- Mounts a gearmotor on a 3 mm sheet bulkhead and lets its belt be tightened.
- Datum: the motor's axis, which is level.
- Motor face: spigot 40 mm across and 4 mm long; four M5 threads, 12 mm deep, on a 58 mm circle at 45°.
- Bulkhead: a notch 66 mm wide, open at the top so that the motor can be lowered in. Captive M6 nuts sit 44 mm either side of the axis, and 24 mm above and below it.
- The belt runs straight down. Its setting needs 3 mm of travel up and down.
- Loads at peak: belt pull 1.4 kN, acting 22 mm beyond the bulkhead face that this part seats on; torque 29 N m.
- Inside a closed hull. 100 a year.

The belt's pull, 25 mm from the plate's middle, makes 1,400 × 25 = 35 N m, which tries to tip the motor, and the open notch gives the plate no support in the middle. I therefore use 6 mm 6061. It is eight times as stiff as the bulkhead's 3 mm, and the motor's 4 mm spigot stays within its thickness.

The outline is 108 × 76 mm, laser-cut. The centre hole is 40.3 mm, so the spigot locates the motor and the M5 screws only clamp it. The four M6 holes are upright slots with 6 mm between end centres, which gives the 3 mm each way.

Slots hold by friction alone. At 4 kN a screw and a friction of 0.15, four screws resist 2.4 kN against the belt's 1.4. The torque adds only 29 / 0.050 / 4 = 145 N at each.

CAD program (FreeCAD, mm):

```python
"""Motor plate, drawn lying flat: the motor's axis is Z, and Y points up when it is mounted. The motor seats on z = 0."""

import math

import FreeCAD as App
import Part
from FreeCAD import Vector

MOTOR_PLATE_T, MOTOR_PILOT_D, MOTOR_PCD, MOTOR_SLOTS = 6, 40, 58, (88, 48)
CLEAR = {3: 3.4, 4: 4.5, 5: 5.5, 6: 6.6, 8: 9}


def grid(dx, dy, z=0):
    return [Vector(x * dx / 2, y * dy / 2, z) for x in (-1, 1) for y in (-1, 1)]


def circle(d, count, z=0, start=0):
    angles = [math.radians(start + k * 360 / count) for k in range(count)]
    return [Vector(d / 2 * math.cos(a), d / 2 * math.sin(a), z) for a in angles]


def slot(centre, separation, width, height):
    """A slot along Y, with its base at centre."""
    r, h = width / 2, separation / 2
    a, b = centre + Vector(r, -h, 0), centre + Vector(r, h, 0)
    c, d = centre + Vector(-r, h, 0), centre + Vector(-r, -h, 0)
    wire = Part.Wire([
        Part.LineSegment(a, b).toShape(),
        Part.Arc(b, centre + Vector(0, h + r, 0), c).toShape(),
        Part.LineSegment(c, d).toShape(),
        Part.Arc(d, centre + Vector(0, -h - r, 0), a).toShape(),
    ])
    return Part.Face(wire).extrude(Vector(0, 0, height))


length, width = MOTOR_SLOTS[0] + 20, MOTOR_SLOTS[1] + 28
mount = Part.makeBox(length, width, MOTOR_PLATE_T, Vector(-length / 2, -width / 2, 0))
corners = [e for e in mount.Edges if e.BoundBox.ZLength > MOTOR_PLATE_T / 2]
mount = mount.makeFillet(6, corners)

# The cutters stand out 1 mm on both sides of the plate
cut_h = MOTOR_PLATE_T + 2
cutters = [Part.makeCylinder(MOTOR_PILOT_D / 2 + 0.15, cut_h, Vector(0, 0, -1))]
cutters += [Part.makeCylinder(CLEAR[5] / 2, cut_h, p) for p in circle(MOTOR_PCD, 4, -1, 45)]
cutters += [slot(p, 6, CLEAR[6], cut_h) for p in grid(*MOTOR_SLOTS, -1)]
for cutter in cutters:
    mount = mount.cut(cutter)

result = mount
Part.show(result)
```
